- Open body of a hand-carried craft box; holds 5 kg, with 65 mm clear under a tray.
- Datum: body centre at table level; x forward, y lengthwise, z up, mm.
- Lid: four C-shaped knuckles, 21.8 long, bore 7.3, mouth 5.8, at y ±78.5 and ±105.5, axis x −94.5, z 113. Its rim, x −86 to 90 and 326 long, lands at z 110; it is set back to x 83.2 over the middle 57, and cut away 11 high over 60 at each hinge. It opens to a stop at 194°.
- Tray: body 152.8 × 306.8, reaching down to z 81; lip 160.8 × 314.8, resting at z 113.5.
- Latch link: 4 mm studs facing inward from arms 40.6 apart, axis x 87.5, z 98. Its sprung barb points up to x 86.6, z 88.3.
- Padlock: 4 mm shackle through x 83, y ±45.
- Loads: 50 N on the floor, 10 N from the tray on the rim, 31 N at the knuckles, 80 N upward at the studs.
- Indoors; oils, paint.
- 100,000 a year.

Lid, latch and tray all meet this piece, so I mould their pins, block and rim into one tub of impact-copolymer PP, which resists oils and survives snapping. Injection moulding suits the volume. Walls are 1.9 mm, with 1.5° of draft on the tub.

The rim stands 3.5 mm above a flange, inside the lid, and carries the tray's lip. The 7 mm hinge pins run between 13 mm lugs and are cored from below to avoid a thick section. Gussets under the lugs stop the lid at 194°.

The latch block is hollow, with a keyhole in each 3 mm cheek. The studs push up, so the 3.4 mm throats face down, away from the load. A tooth hangs to z 87.4 and catches the barb by 0.9 mm.

Ring feet at 136 × 268 mm stand wide, against the weight of the open lid. They are 2 mm high and keep the sprue scar off the table. Two feet of 1.5 mm in the middle support a loaded floor once it sags.

The model, in CadQuery:

```python
"""Base."""

from math import cos, radians, sin, sqrt, tan
import cadquery as cq

WALL = 1.9
DRAFT = 1
PLAY = 0.3  # on the diameter of each pivot, and beside the link's arms
SIDES = (-1, 1)
PAST = 5  # how far a cut runs past what it cuts
TUB_W, TUB_L, TUB_R, TUB_DRAFT, FLOOR_R = 158, 312, 14, 1.5, 2.5
RIM_Z, FLANGE_Z, HEM_Z, FLANGE_ROUND = 113.5, 110, 104, 1.5
REAR, FRONT, LENGTH, CORNER_R = -88, 90, 330, 23  # outline of the flange
MIDDLE = (REAR + FRONT) / 2
NOSE_X = 92  # the flange is wider at the latch
SCALLOP_X, SCALLOP_Y, SCALLOP_R, SCALLOP_BLEND = 86, 99, 140, 60  # thumb room under the lid's edge
GRIP_WAVE = [(0, 6.5), (12, 7.5), (24, 6), (38, 6.5), (54, 3), (65, 0)]  # end grips: from the middle, depth under the hem
LOCK_X, LOCK_Y, LOCK_W, LOCK_L, LOCK_WALL = 83.5, 45, 7, 10, 1.3  # padlock slots
NOTCH_X, NOTCH_L, NOTCH_R = 83, 60, 2.5
BLOCK_L, BLOCK_Z, BLOCK_CHEEK, BLOCK_LEAN = 40, 93, 3, 0.5
BLOCK_TOP = [(84, FLANGE_Z), (85, 111.5), (87.3, 111.5), (87.5, 108.5), (90, 108.5), (90.2, 106), (NOSE_X, 106)]  # its ridge locates the shut lid
FOOT_D, FOOT_T, FOOT_H, FOOT_DRAFT, FOOT_PITCH = 11, 1.5, 2, 5, (136, 268)  # rings, wide apart against the weight of the open lid
MID_FOOT_H, MID_FOOT_PITCH = 1.5, 90  # two lower feet, on which a loaded floor settles
HINGE_X, HINGE_Z, HINGE_Y, LUG_PITCH = -94.5, 113, 92, 27
LUG_D = 13
LUG_T = 4
LUG_ROUND = 1
PIN_D = 7
GUSSET_T, GUSSET_Z, CORE_T = 2, 84, 2.4
RELIEF_H = 11
LID_OPEN = 194
SEAT = 2  # at the rear and the ends the skirt stands this far in, on the flat of the flange
SKIRT_H, SKIRT_DRAFT, SHOULDER_R = 20, 3, 3
GATE_D = 6
GATE_H = 0.6
DIMPLE_D, DIMPLE_H = 4, 1.2  # where a sprue is drilled off
LINK_X = 87.5
LINK_Z = 98
LINK_LEAN = 3.5
STUD_D = 4
STUD_HOLE = STUD_D + PLAY
THROAT, THROAT_FLARE = 3.4, 12  # the upper studs snap up into the block, through throats that face away from the load
LEAF_FROM = 11
DETENT_X, DETENT_L, DETENT_H, DETENT_BITE, DETENT_ROUND = -1.5, 10, 1.5, 1.2, 0.4
DETENT_HOLD, DETENT_LEAD, KEEPER_T = 54, 32, 2  # the slopes that hold it and that lead it in


def slope(angle):
    return tan(radians(angle))


def turned(x, z, angle):
    """The point (x, z), turned about the origin."""
    c, s = cos(radians(angle)), sin(radians(angle))
    return x * c - z * s, x * s + z * c


def pad(x0, x1, length, z0, z1, angle=DRAFT, r=0):
    """A block with draft: full size at z0, smaller at z1."""
    plan = cq.Sketch().rect(x1 - x0, length)
    if r:
        plan = plan.vertices().fillet(r)
    plane = cq.Plane(((x0 + x1) / 2, 0, z0), (1, 0, 0), (0, 0, z1 - z0))
    return cq.Workplane(plane).placeSketch(plan).extrude(abs(z1 - z0), taper=angle)


def rib(profile, length, parting):
    """A side profile (x, z) that is `length` thick at the parting, with draft above and below it."""
    part = profile.extrude(2 * length).translate((0, length, 0))
    box = part.val().BoundingBox()
    x0, x1 = box.xmin - PAST, box.xmax + PAST
    below = pad(x0, x1, length, parting, min(box.zmin, parting) - 1)
    above = pad(x0, x1, length, parting, max(box.zmax, parting) + 1)
    return below.union(above).intersect(part)


def rod(x, z, d, y0, y1):
    """A cylinder along y."""
    return cq.Workplane("XZ", origin=(x, y1, z)).circle(d / 2).extrude(y1 - y0)


def gate_pad(x, y, z, way):
    """The round pad on the wall opposite a gate; `way` is +1 if it stands up."""
    cone = cq.Solid.makeCone(GATE_D / 2, GATE_D / 2 - GATE_H, GATE_H, cq.Vector(x, y, z), cq.Vector(0, 0, way))
    return cq.Workplane(obj=cone)


def dimple(x, y, z, way):
    """The hollow that is left where a sprue is drilled off; `way` is +1 if it points up."""
    cone = cq.Solid.makeCone(DIMPLE_D / 2, 0, DIMPLE_H, cq.Vector(x, y, z), cq.Vector(0, 0, way))
    return cq.Workplane(obj=cone)


def tub(inset, top, bottom, angle, round_):
    """The tub's outline, inset, from top down to bottom."""
    block = pad(inset - TUB_W / 2, TUB_W / 2 - inset, TUB_L - 2 * inset, top, bottom, angle, TUB_R - inset)
    return block.edges("<Z").fillet(round_)


def tub_x(z):
    """The outside of the tub's front wall at that height."""
    return TUB_W / 2 - (FLANGE_Z - z) * slope(TUB_DRAFT)


def skirt_x(height):
    """The outside of the lid's rear skirt at that height."""
    return REAR + SEAT + height * slope(SKIRT_DRAFT)


def opened_skirt(height):
    """Where that place on the skirt lies when the lid is right open."""
    x, z = turned(skirt_x(height) - HINGE_X, FLANGE_Z + height - HINGE_Z, LID_OPEN)
    return HINGE_X + x, HINGE_Z + z


def flange():
    """The base's flange with its turned-down hem, standing on z = 0."""
    end, straight = LENGTH / 2, LENGTH / 2 - CORNER_R - 1
    plan = (
        cq.Sketch()
        .polygon([
            (REAR, -end), (FRONT, -end), (FRONT, -SCALLOP_Y), (NOSE_X, -SCALLOP_Y),
            (NOSE_X, SCALLOP_Y), (FRONT, SCALLOP_Y), (FRONT, end), (REAR, end), (REAR, -end),
        ])
        .vertices("<Y or >Y")
        .fillet(CORNER_R)
        .reset()
        .push([(SCALLOP_X + SCALLOP_R, s * SCALLOP_Y) for s in SIDES])
        .circle(SCALLOP_R, mode="s")
        .reset()
        .vertices(cq.selectors.BoxSelector((SCALLOP_X, -straight, -1), (NOSE_X + 1, straight, 1)))
        .fillet(SCALLOP_BLEND)
        .reset()
        .push([(NOSE_X, 0)])
        .rect(2 * (NOSE_X - NOTCH_X), NOTCH_L, mode="s")
        .reset()
        .vertices(cq.selectors.BoxSelector((NOTCH_X - 1, -NOTCH_L / 2 - 1, -1), (NOSE_X + 1, NOTCH_L / 2 + 1, 1)))
        .fillet(NOTCH_R)
        .reset()
    )
    part = cq.Workplane("XY").placeSketch(plan).extrude(FLANGE_Z - HEM_Z, taper=DRAFT)
    hollow = (
        part.faces("<Z").wires().toPending()
        .offset2D(-WALL)
        .extrude(FLANGE_Z - HEM_Z - WALL, taper=DRAFT, combine=False)
    )
    return part.edges(">Z").fillet(FLANGE_ROUND).cut(hollow)


def hinge():
    """Three round lugs on gussets, and the pin between them, about y = 0."""
    under, reach = FLANGE_Z - WALL / 2, LUG_D / 2 - 0.2
    square = cq.Workplane("XZ", origin=(HINGE_X, 0, HINGE_Z)).rect(2 * LUG_D, 2 * LUG_D)
    gusset = cq.Workplane("XZ").polyline([  # its rear edge stops the open lid
        (HINGE_X - reach, HINGE_Z), opened_skirt(RELIEF_H), opened_skirt(SKIRT_H - SHOULDER_R),
        (WALL / 2 - tub_x(GUSSET_Z), GUSSET_Z), (WALL / 2 - TUB_W / 2, under), (REAR + 2 * WALL, under),
        (HINGE_X + reach, HINGE_Z),
    ]).close()
    lug = (
        rod(HINGE_X, HINGE_Z, LUG_D, -LUG_T / 2 - 0.1, LUG_T / 2 + 0.1)
        .edges("%CIRCLE")
        .fillet(LUG_ROUND)
        .intersect(rib(square, LUG_T, HINGE_Z))
        .union(rib(gusset, GUSSET_T, HINGE_Z))
    )
    # The pin is cored from below
    part = rod(HINGE_X, HINGE_Z, PIN_D, -LUG_PITCH, LUG_PITCH).cut(
        pad(HINGE_X - CORE_T / 2, HINGE_X + CORE_T / 2, 3 * LUG_PITCH, HINGE_Z - PIN_D / 2, HINGE_Z + CORE_T / 2)
    )
    for y in (-LUG_PITCH, 0, LUG_PITCH):
        part = part.union(lug.translate((0, y, 0)))
    return part


def foot(height):
    """A ring that hangs under the tub's floor."""
    lean, bottom = height * slope(FOOT_DRAFT), FOOT_H - height
    return (
        cq.Workplane("XZ")
        .polyline([
            (FOOT_D / 2 - lean, bottom), (FOOT_D / 2, FOOT_H),
            (FOOT_D / 2 - FOOT_T, FOOT_H), (FOOT_D / 2 - FOOT_T + lean, bottom),
        ])
        .close()
        .revolve(360, (0, 0, 0), (0, 1, 0))
    )


def keeper():
    """The detent's tooth, hanging in the latch block and tied back to the tub's wall by a rib."""
    tip = turned(DETENT_X + DETENT_BITE / slope(DETENT_HOLD), DETENT_H - DETENT_BITE - LEAF_FROM, LINK_LEAN)
    x, z = LINK_X + tip[0], LINK_Z + tip[1]
    top, half = FLANGE_Z - WALL, KEEPER_T / 2
    back = (x - half, z + half * slope(DETENT_HOLD - LINK_LEAN))
    front = (x + half, z + half * slope(DETENT_LEAD))
    lean = (top - z) * slope(DRAFT / 2)
    tooth = (
        cq.Sketch()
        .polygon([(x, z), front, (x + half + lean, top), (x - half - lean, top), back, (x, z)])
        .vertices("<Y")
        .fillet(DETENT_ROUND)
        .reset()
    )
    part = rib(cq.Workplane("XZ").placeSketch(tooth), DETENT_L, top)
    return part.union(pad((TUB_W - WALL) / 2, x, WALL, top, back[1] + 1, DRAFT / 2))


wave = [(MIDDLE + s * x, HEM_Z - depth) for s in SIDES for x, depth in GRIP_WAVE[::s] if x or s > 0]
grip = rib(cq.Workplane("XZ").spline(wave).close(), WALL, HEM_Z)
back = (TUB_W - WALL) / 2
block = (
    cq.Workplane("XZ")
    .polyline([(back, FLANGE_Z), (back, BLOCK_Z), (NOSE_X - BLOCK_LEAN, BLOCK_Z), *BLOCK_TOP[::-1]])
    .close()
)

base = flange().translate((0, 0, HEM_Z))
for s in SIDES:
    base = base.union(grip.translate((0, s * (LENGTH - WALL) / 2, 0)))
base = base.union(tub(0, FLANGE_Z, FOOT_H, TUB_DRAFT, FLOOR_R))
base = base.union(pad(-TUB_W / 2, TUB_W / 2, TUB_L, FLANGE_Z, RIM_Z, r=TUB_R))
for s in SIDES:
    for t in SIDES:
        base = base.union(foot(FOOT_H).translate((s * FOOT_PITCH[0] / 2, t * FOOT_PITCH[1] / 2, 0)))
    base = base.union(foot(MID_FOOT_H).translate((0, s * MID_FOOT_PITCH / 2, 0)))
    base = base.union(hinge().translate((0, s * HINGE_Y, 0)))

# Latch block, hollow from below, with a keyhole in each side for the link
base = base.union(rib(block, BLOCK_L, HEM_Z))
for x, z in ((BLOCK_TOP[2][0], FLANGE_Z), BLOCK_TOP[-3], BLOCK_TOP[-1]):
    base = base.cut(pad(TUB_W / 2, x - WALL, BLOCK_L - 2 * BLOCK_CHEEK, BLOCK_Z, z - WALL))
base = base.cut(rod(LINK_X, LINK_Z, STUD_HOLE, -BLOCK_L / 2, BLOCK_L / 2))
neck = LINK_Z - sqrt(STUD_HOLE**2 - THROAT**2) / 2
mouth = THROAT / 2 + (neck - BLOCK_Z) * slope(THROAT_FLARE)
base = base.cut(pad(LINK_X - mouth, LINK_X + mouth, BLOCK_L + PAST, BLOCK_Z, LINK_Z, THROAT_FLARE))
base = base.union(keeper())

# Padlock slots, walled down to the hem
lock_wall = pad(back, LOCK_X + LOCK_W / 2 + LOCK_WALL, LOCK_L + 2 * LOCK_WALL, FLANGE_Z - WALL, HEM_Z)
lock_slot = pad(LOCK_X - LOCK_W / 2, LOCK_X + LOCK_W / 2, LOCK_L, FLANGE_Z, HEM_Z)
for s in SIDES:
    base = base.union(lock_wall.translate((0, s * LOCK_Y, 0))).cut(lock_slot.translate((0, s * LOCK_Y, 0)))

base = base.cut(tub(WALL, RIM_Z, FOOT_H + WALL, TUB_DRAFT, FLOOR_R - WALL))
base = base.union(gate_pad(0, 0, FOOT_H + WALL, 1))
base = base.cut(dimple(0, 0, FOOT_H, 1))

result = base
```
